- The recessed panel through which a user reaches the two hose ports of a measuring cell in an instrument's side. It finishes the opening in the painted cover and keeps drips out of the case.
- Datum: the cell's axis on a fixed bracket's front face; x sideways, y up.
- Bracket: M3 threads at (-19.5, 20.5) and (19.5, -20.5).
- The cover's outside lies 18.5 in front of the bracket. Its opening is 56 x 82 with corners of 8, centred 10 below the axis.
- The cell's cap, 36 across, stands 8 out of the bracket, and its hose adapters 13. On its rubber mounts the cap can shift 4.2 any way and must touch nothing.
- An M5 air fitting sits at (0, -36).
- Sample drips: sugar, alcohol, cleaning agents.
- 400 a year.

Drips of alcohol and cleaner call for a plastic that they don't attack, and the shape is a tub with a raised frame. Polypropylene, injection moulded, gives both in one piece; the tub would be slow to mill at 400 a year.

The pocket is 50 x 76 at its mouth and 22 deep, so the adapters stay inside it. Its walls lean 2 degrees. That frees the part from the mould, and the lower wall then falls toward the user, so a drip runs out instead of in. The frame, 77 x 105, stands 6 proud and covers the cover's opening on all sides.

The floor lies on the bracket. Its 46 mm window leaves 5 round the 36 mm cap, more than the cap's 4.2 of travel. Walls are 2.5 throughout. All holes run in the direction of opening, so plain pins form them and the mould needs no slides.

The model, in build123d:

```python
"""Cell panel. The origin is the middle of the pocket, level with the cover's outside: 10 below the brief's datum and 18.5 in front of it."""

from build123d import *

CLEAR = {3: 3.4, 4: 4.5, 5: 5.3}
FITTING = 5
CELL_Z = 112
PANEL_Z, PANEL_W, PANEL_END_W, PANEL_H, PANEL_ARCH, PANEL_PROUD, PANEL_T = 99.5, 77, 64, 105, 3, 6, 2.5
POCKET_W, POCKET_H, POCKET_Z, POCKET_DEEP = 50, 76, 102, 22
PANEL_BOLTS, AIR_PORT = [(-19.5, 20.5), (19.5, -20.5)], (0, -36)
PANEL_WINDOW = 46
Z = Vector(0, 0, 1)
HANGING = (Align.CENTER, Align.CENTER, Align.MAX)
CUT = Mode.SUBTRACT


def on_z(z, points):
    return [(x, y, z) for x, y in points]


def facing(point, way):
    return Plane(origin=point, z_dir=way).location


def drilled(points, way, diameter, depth):
    """Holes that enter at the points, from the side that way points to."""
    with Locations(*[facing(p, way) for p in points]):
        Cylinder(diameter / 2, depth, align=HANGING, mode=CUT)


def shifted(points, by):
    return [(a + by[0], b + by[1]) for a, b in points]


def panel_frame(inset):
    """The cell panel's raised frame: z points out of the cover, from the middle of the pocket."""
    half, end, high, y = PANEL_W / 2 - inset, PANEL_END_W / 2 + 2 - inset, PANEL_H / 2 - inset, PANEL_Z - POCKET_Z
    with BuildPart() as frame:
        with BuildSketch() as barrel:
            with BuildLine():
                ThreePointArc((end, y - high), (half, y), (end, y + high - PANEL_ARCH))
                ThreePointArc((end, y + high - PANEL_ARCH), (0, y + high), (-end, y + high - PANEL_ARCH))
                ThreePointArc((-end, y + high - PANEL_ARCH), (-half, y), (-end, y - high))
                Line((-end, y - high), (end, y - high))
            make_face()
            fillet(barrel.vertices(), 8 - inset)
        extrude(amount=PANEL_PROUD - inset, taper=5)
    return frame.part


def panel_pocket(outset):
    with BuildPart() as pocket:
        with BuildSketch(Plane.XY.offset(PANEL_PROUD)):
            RectangleRounded(POCKET_W + 2 * outset, POCKET_H + 2 * outset, 5 + outset)
        extrude(amount=-POCKET_DEEP - outset, taper=2)
    return pocket.part


PANEL_FLOOR = PANEL_PROUD - POCKET_DEEP
PANEL_HOLES = [(shifted(points, (0, CELL_Z - POCKET_Z)), diameter)
               for points, diameter in ((PANEL_BOLTS, CLEAR[3]), ([(0, 0)], PANEL_WINDOW), ([AIR_PORT], CLEAR[FITTING]))]

frame, hollow, tub, pocket = panel_frame(0), panel_frame(PANEL_T), panel_pocket(PANEL_T), panel_pocket(0)
with BuildPart() as panel:
    add(frame)
    add(hollow, mode=CUT)
    add(tub)
    add(pocket, mode=CUT)
    for points, diameter in PANEL_HOLES:
        drilled(on_z(PANEL_FLOOR, points), Z, diameter, PANEL_T)

result = panel.part
```
